In a laser cutting head, the fibre's socket slides in a tube above the lenses. Moving it along the beam by 1 mm shifts the focus at the work by 5.1 mm. An operator needs to set that shift by hand, in steps that can be counted.

- The fibre socket has a male M20×1 thread and cannot turn.
- The tube's flat top is 34 mm across, with an 18 mm guide bore that opens to 20.6 mm at its mouth. The part rests on it.
- At mid-setting the socket's shoulder is 8 mm above the tube's top. It must be able to go at least 1 mm up or down from there.
- A separate screw locks the setting, so the part carries only the socket's weight and a light pull from the fibre.
- One for each head, 400 heads a year.

A threaded ring is the simplest way to move a socket that can't turn. It rests on the tube, and each turn lifts or lowers the fibre by the thread's 1 mm, so the focus by about 5 mm. Nothing holds the ring down, and the fibre's pull can lift it off the tube together with the socket. So the operator presses the socket down until the ring sits on the tube, and holds it there while tightening the locking screw.

The 5 mm of focus to a turn sets the number of holes in the ring's rim: five, evenly spaced, so that one hole's step is about 1 mm of focus. They are 2.5 mm wide and 3 mm deep, and a pin or hexagon key turns the ring by them.

The ring is 6.5 mm high. Under the shoulder at 8 mm this leaves 1.5 mm of downward travel, more than the 1 mm asked for. At 32 mm outside it stays just within the tube's top.

Loads are slight, so aluminium does. It is turned from bar and threaded M20×1 over its whole height, drilled in a jig and anodised, which keeps the thread from galling.

CAD program (OpenSCAD, mm):

```openscad
// Focus ring.

$fn = 96;

LEAD_IN = 0.5;
FOCUS_RING_L = 6.5;
FIBRE_THREAD = 20;
outer = 32;

drill_d = 2.5;
drill_depth = 3;
drill_over = 1;
drill_count = 5;

// A tube with its square edges chamfered.
module tube(outer, inner, length) {
    wall = (outer - inner) / 2;
    rotate_extrude()
        translate([inner / 2, 0])
            hull() {
                translate([LEAD_IN, 0]) square([wall - 2 * LEAD_IN, length]);
                translate([0, LEAD_IN]) square([wall, length - 2 * LEAD_IN]);
            }
}

// A drilled hole with its conical end, going down from z = 0.
module drill(d, depth, over) {
    r = d / 2;
    rotate_extrude()
        polygon([[0, over], [r, over], [r, -depth], [0, -depth - 0.6 * r]]);
}

difference() {
    tube(outer, FIBRE_THREAD, FOCUS_RING_L);

    // one for each mm of focus
    for (k = [0 : drill_count - 1])
        rotate([0, 0, 360 * k / drill_count])
            translate([outer / 2, 0, FOCUS_RING_L / 2])
                rotate([0, 90, 0])
                    drill(drill_d, drill_depth, drill_over);
}
```
